- Job: joins a gearmotor's shaft to a rubber tyre on a classroom robot car, and is the part of the wheel people see.
- Datum: the motor's mounting face, measured outward along the shaft.
- Shaft: 9 mm long, 5.4 mm diameter, two flats 3.7 mm apart, with a 1.8 mm hole up its centre.
- The car's wall fills the first 2 mm. Bolt heads reach 4.4 mm, within 25 mm of the axis.
- Tyre: 15 mm wide, outer face at 21.5 mm. Inside it is a channel 9.4 mm wide with a 60.4 mm bore, between two beads 2.8 mm thick with 54 mm bores. It goes on from the motor side and holds by its own stretch.
- Load: 0.078 N m from the motor, and about 1.3 N of weight.
- Indoors, with daily knocks against furniture.
- 4,000 a year.

At 4,000 a year a small two-plate mould pays, and ABS takes the knocks. The band is 61.8 mm across, so it stretches the tyre's bore by 2.3 %. Its rear edge is rounded to lead the tyre on. The band is the widest part, so the mould parts at its front edge and needs no slides.

The socket takes the shaft's flats over 6 mm, with 0.1 mm of play at its inner end and slightly more at the mouth, for draft. At 0.078 N m the flats press with about 3 x 78/(2 x 6 x 1.97²) = 5 MPa at their edges, low for ABS even if contact is uneven. A 2.2 mm tapping screw, sunk in the hub, holds the rim on the shaft. The boss ends 1 mm short of the car's wall.

The face is a dish 4 mm deep with a hub 3 mm proud and eight 9 mm openings. Hub and lip are cored from behind, which keeps the hub's walls near 2 mm but leaves the lip's face 3.1 mm thick, and eight 1.2 mm ribs tie hub to band. The webs between openings are 2.7 mm; they and the lip may show slight sink.

CAD program (CadQuery, mm):

```python
"""Rim. The outer face is z = 0: a lip round a dished disc, with a raised hub that is cored from behind.
z runs in toward the motor, whose mounting face is at z = 21.5.
"""

import math

import cadquery as cq

SHEET = 2
WIDTH = 90
WHEEL_D = 66
WHEEL_W = 15
WHEEL_Y = 64.5
MOTOR_Y = WIDTH / 2 - SHEET
SHAFT_D, SHAFT_FLATS, SHAFT_L, WHEEL_SCREW_D = 5.4, 3.7, 9, 2.2
RIM_D, RIM_WALL, OPENINGS, OPENING_D, OPENING_PCD, OPENING_DEPTH = 54, 2, 8, 9, 30.5, 6
LIP_W, DISH_DEPTH, HUB_D, HUB_H, MOUTH_R = 3.5, 4, 15, 3, 0.5
TYRE_WALL = 2.8
TYRE_BORE_R = WHEEL_D / 2 - TYRE_WALL
BAND_R = TYRE_BORE_R + 0.7  # the rim's band stretches the tyre by 2.3 %
SCREW_SEAT, SOCKET_L, SOCKET_PLAY = 10, 6, 0.1
SOCKET_FLOOR = WHEEL_Y - MOTOR_Y - SHAFT_L


def flatted(play=0):
    """Section of the TT motor's shaft: 5.4 round, 3.7 across two flats."""
    r, y = (SHAFT_D + play) / 2, (SHAFT_FLATS + play) / 2
    x = math.sqrt(r**2 - y**2)
    return (
        cq.Sketch()
        .segment((-x, -y), (x, -y))
        .arc((x, -y), (r, 0), (x, y))
        .segment((x, y), (-x, y))
        .arc((-x, y), (-r, 0), (-x, -y))
        .assemble()
    )


lip_r, dish_r, hub_r, boss_r, draft = RIM_D / 2, RIM_D / 2 - LIP_W, HUB_D / 2, 4.5, 0.1
hub_top, back, band_end, hub_end = DISH_DEPTH - HUB_H, DISH_DEPTH + RIM_WALL, WHEEL_W - TYRE_WALL, SOCKET_FLOOR + SOCKET_L
flange_back, rib_root = TYRE_WALL + RIM_WALL, hub_top + RIM_WALL

# the dish is cut after the ribs
hollow = [
    (BAND_R - RIM_WALL, flange_back), (lip_r - 0.6, flange_back),
    (lip_r - 1.2, rib_root + draft), (dish_r + 1.1, rib_root + draft),
    (dish_r + 0.4, back), (hub_r - 1.2, back),
    (hub_r - 1.6, rib_root + draft), (boss_r, rib_root + draft),
]
outline = [
    (0, hub_top), (hub_r + 1, hub_top), (hub_r + 1, 0), (lip_r, 0), (lip_r, TYRE_WALL),
    (BAND_R, TYRE_WALL), (BAND_R - draft, band_end), (BAND_R - RIM_WALL + draft, band_end),
    *hollow, (boss_r - 2 * draft, hub_end), (0, hub_end),
]
section = (
    cq.Sketch()
    .polygon([*outline, outline[0]])
    .vertices(cq.selectors.BoxSelector((boss_r - draft, rib_root, -1), (BAND_R - 1, back + 1, 1)))
    .fillet(0.5)
    .reset()
    .vertices(cq.selectors.NearestToPointSelector((lip_r, 0, 0)))
    .fillet(0.8)
    .reset()
    .vertices(cq.selectors.NearestToPointSelector((BAND_R, band_end, 0)))
    .fillet(1.2)  # lead-in for the tyre
    .reset()
)
rim = cq.Workplane("XZ").placeSketch(section).revolve(360, (0, 0, 0), (0, 1, 0))

# ribs from hub to band
ribs = (
    cq.Workplane("XY", origin=(0, 0, rib_root))
    .polarArray((BAND_R + 2) / 2, 180 / OPENINGS, 360, OPENINGS)
    .rect(BAND_R - 4, 1.2)
    .extrude(DISH_DEPTH + OPENING_DEPTH - rib_root - 1, taper=0.8)
)
rim = rim.union(ribs)

steps = [(hub_r, hub_top), (hub_r + 0.5, DISH_DEPTH), (dish_r - 1, DISH_DEPTH), (dish_r, 0)]
dish = (
    cq.Sketch()
    .polygon([
        (0, -1), (0, SCREW_SEAT), (2.3, SCREW_SEAT), (2.3 + draft, hub_top),
        *steps, (lip_r, 0), (lip_r, -1), (0, -1),
    ])
    .vertices(cq.selectors.BoxSelector((hub_r - 1, -0.5, -1), (dish_r + 1, DISH_DEPTH + 1, 1)))
    .fillet(1)
    .reset()
)
rim = rim.cut(cq.Workplane("XZ").placeSketch(dish).revolve(360, (0, 0, 0), (0, 1, 0)))

collar = cq.Solid.makeCone(
    OPENING_D / 2 + 1.5, OPENING_D / 2 + 1.5 - draft, OPENING_DEPTH - 1, pnt=cq.Vector(0, 0, 1)
)
opening = cq.Solid.makeCone(OPENING_D / 2, OPENING_D / 2 + draft, OPENING_DEPTH)
places = cq.Workplane("XY", origin=(0, 0, DISH_DEPTH)).polarArray(OPENING_PCD / 2, 0, 360, OPENINGS)
rim = (
    rim.union(places.eachpoint(lambda loc: collar.moved(loc), useLocalCoordinates=True))
    .cut(places.eachpoint(lambda loc: opening.moved(loc), useLocalCoordinates=True))
)
rim = (
    rim.edges("%CIRCLE")
    .filter(lambda e: abs(e.Center().z - DISH_DEPTH) < draft and e.radius() < OPENING_D / 2 + draft)
    .fillet(MOUTH_R)
)

# socket for the TT motor's shaft
widening = 2 * SOCKET_L * math.tan(math.radians(0.6))
socket = (
    cq.Workplane("XY", origin=(0, 0, SOCKET_FLOOR))
    .placeSketch(
        flatted(SOCKET_PLAY),
        flatted(SOCKET_PLAY + widening).moved(cq.Location(cq.Vector(0, 0, SOCKET_L))),
    )
    .loft()
)
screw_hole = cq.Workplane("XY").circle(WHEEL_SCREW_D / 2 + 0.1).extrude(hub_end)

result = rim.cut(socket).cut(screw_hole)
```
